A robot's sheet-metal lid wears a slip cover of 1 mm coated cloth. A round modem aerial stands up through a hole in that cover, and water gets in round it. Close the gap.

- The aerial is 76 mm across and rises 15 mm above the lid.
- The cover's upper face lies 5 mm above the lid; its hole is 80 mm, centred on the aerial.
- Round the hole the cover is flat and free of seams out to 50 mm from the aerial's middle.
- Radio waves must pass.
- The part comes off with the cover, which is pulled off and washed often, so nothing may catch on the aerial.
- Rain, sun and paint spray.

Metal would screen the aerial, and a hard cap would catch as the cover is pulled off. I make the hood of the cover's own 1 mm coated cloth, drawn warm over a pad, trimmed and sewn on.

The aerial stands 10 mm above the cover's face, so the hood is 10 mm deep inside. Its flat top is 76 mm across, like the aerial. From there the side slopes out at 68° to 84 mm at the foot. The slope sheds rain, lets the cloth come off the pad and guides the hood over the aerial when the cover goes back on. The foot lands 2 mm outside the hole's edge all round. There the cloth turns out into a flat 6 mm brim, 96 mm across, so the seam has sound cloth under it and stays on the cover's flat.

A gentler slope of 45° would take up the whole 96 mm and end in a bare edge on the cover, with no brim to sew through. The needle pierces the coating, so I coat the stitches and the brim's edge with a washable seam sealer, or rain comes in through the holes and creeps in under the brim.

The model, in CadQuery:

```python
"""Modem hood. z = 0 is the cover's upper face, 5 mm above the lid."""

import math
import cadquery as cq


def tan(angle):
    return math.tan(math.radians(angle))


MODEM_D = 76
AERIAL_H = 15
COVER_T = 1
COVER_TOP_GAP = 4
HOOD_H, HOOD_SPREAD = AERIAL_H - COVER_TOP_GAP - COVER_T, 4  # the height inside, from the cover's upper face, and how far the side slopes out
HOOD_BRIM = 6  # lies flat on the cover; sewn down, with its stitches and edge sealed


def hood_outline(d, foot=0):
    """The inside of the hood over an aerial of diameter d, from its middle down to foot."""
    return [(0, HOOD_H), (d / 2, HOOD_H), (d / 2 + HOOD_SPREAD * (1 - foot / HOOD_H), foot)]


d = MODEM_D

lean = math.degrees(math.atan2(HOOD_H, HOOD_SPREAD))
foot, shift = d / 2 + HOOD_SPREAD, COVER_T * tan(lean / 2)  # shift: from the inside's corners out to the outside's
brim = [(foot + HOOD_BRIM, 0), (foot + HOOD_BRIM, COVER_T)]
outside = [*brim, (foot + shift, COVER_T), (d / 2 + shift, HOOD_H + COVER_T), (0, HOOD_H + COVER_T)]
cloth = (
    cq.Workplane("XZ")
    .polyline(hood_outline(d) + outside)
    .close()
    .revolve(360, (0, 0), (0, 1))
)

result = cloth
```
